- Job: takes the drive from a belt pulley to a mitre gear inside a robot's wrist.
- All positions run along the shaft from the point where its axis meets the driven gear's axis.
- Mitre gear: module 1.5, 20 teeth, 6 mm face width, 10 mm bore, 3 mm key 10 long, back face at 28 mm. The shaft may start no nearer than 12 mm.
- Two ball bearings, 15 × 32 × 9, at 28 to 37 and 59 to 68 mm. Their outer rings slide in a housing whose bore between them is 28 mm.
- Pulley: 14 mm bore, 14 mm long, starting at 70.2 mm, with a 5 mm key 12 long.
- Torque: 1.5 N m peak, reversing, at up to 5,000 rpm.
- A year's need is 150.

Parts go on from both ends, so the diameters fall away from the middle: a 19 mm collar, two 15 mm journals, then 14 mm for the pulley and 10 mm for the gear. The collar is 22 mm long and sets the distance between the bearings. It clears the housing by 4.5 mm all round.

The journals are ground 0.01 mm over 15, because the inner rings must be pressed where the outer ones slide.

The weakest place is the 10 mm end, where the key seat is 1.8 mm deep and leaves about 8.2 mm. Torsion there is 16 × 1,500 / (π × 8.2³) = 14 MPa. The gear overhangs its bearing, so its teeth bend the shaft too. At their mean radius of 12.9 mm they push with 1,500 / 12.9 = 116 N, 13.1 mm from the inner end of the key seat, which makes 32 × 116 × 13.1 / (π × 8.2³) = 28 MPa. Together that is √(28² + 3 × 14²) = 37 MPa. The steel bears some 400 MPa in reversed bending without a notch, which leaves plenty for the notch and for reversals. I turn the shaft from heat-treated 42CrMo4 bar, so nothing needs hardening afterwards. Both key seats lie on the same side and are milled in one set-up.

CAD program (CadQuery, mm):

```python
"""Cross shaft."""

import cadquery as cq

TIGHT = 0.02
JOURNAL = 0.01  # on a ground seat that an inner ring is pressed onto (k5), or off one that it slides onto (g5)

WRIST_MOTOR_SHOULDER = 7
WRIST_MOTOR_SHAFT = 14
WRIST_MOTOR_KEY = 5
MITRE_BACK = 28
MITRE_BORE = 10
MITRE_KEY = 3
FORK_SIDE = 68
MOTOR_PLATE = 4.76
CROSS_BEARING = (15, 32, 9)
PULLEY_LENGTH = 14
PULLEY_Y = FORK_SIDE - MOTOR_PLATE + WRIST_MOTOR_SHOULDER
CROSS_BEARINGS_Y = (MITRE_BACK, FORK_SIDE - CROSS_BEARING[2])
CROSS_COLLAR = (CROSS_BEARINGS_Y[0] + CROSS_BEARING[2], CROSS_BEARINGS_Y[1])
CROSS_JOURNAL = (CROSS_BEARING[0] + JOURNAL) / 2
MITRE_SEAT = (MITRE_BORE - TIGHT) / 2
CROSS_SHAFT = [
    (0, 14),
    (MITRE_SEAT - 0.5, 14),
    (MITRE_SEAT, 14.5),
    (MITRE_SEAT, MITRE_BACK),
    (7.2, MITRE_BACK),
    (CROSS_JOURNAL, MITRE_BACK + 0.5),
    (CROSS_JOURNAL, CROSS_COLLAR[0]),
    (9.5, CROSS_COLLAR[0]),
    (9.5, CROSS_COLLAR[1]),
    (CROSS_JOURNAL, CROSS_COLLAR[1]),
    (CROSS_JOURNAL, PULLEY_Y),
    (WRIST_MOTOR_SHAFT / 2, PULLEY_Y),
    (WRIST_MOTOR_SHAFT / 2, PULLEY_Y + PULLEY_LENGTH - 0.5),
    (6.5, PULLEY_Y + PULLEY_LENGTH),
    (0, PULLEY_Y + PULLEY_LENGTH),
]
SMALL_KEY_LENGTH, PULLEY_KEY_LENGTH = 10, 12
CROSS_KEYS = [
    (MITRE_BORE, MITRE_KEY, 16, SMALL_KEY_LENGTH),
    (WRIST_MOTOR_SHAFT, WRIST_MOTOR_KEY, PULLEY_Y + 1, PULLEY_KEY_LENGTH),
]  # shaft, key, start, length


def key_seat(shaft, key, start, length):
    floor = shaft / 2 - 0.6 * key
    return (
        cq.Workplane("YZ", origin=(floor, 0, start + length / 2))
        .slot2D(length, key, 90)
        .extrude(shaft / 2 + 0.5 - floor)
    )


result = cq.Workplane("XZ").polyline(CROSS_SHAFT).close().revolve(360, (0, 0), (0, 1))
for sizes in CROSS_KEYS:
    result = result.cut(key_seat(*sizes))
```
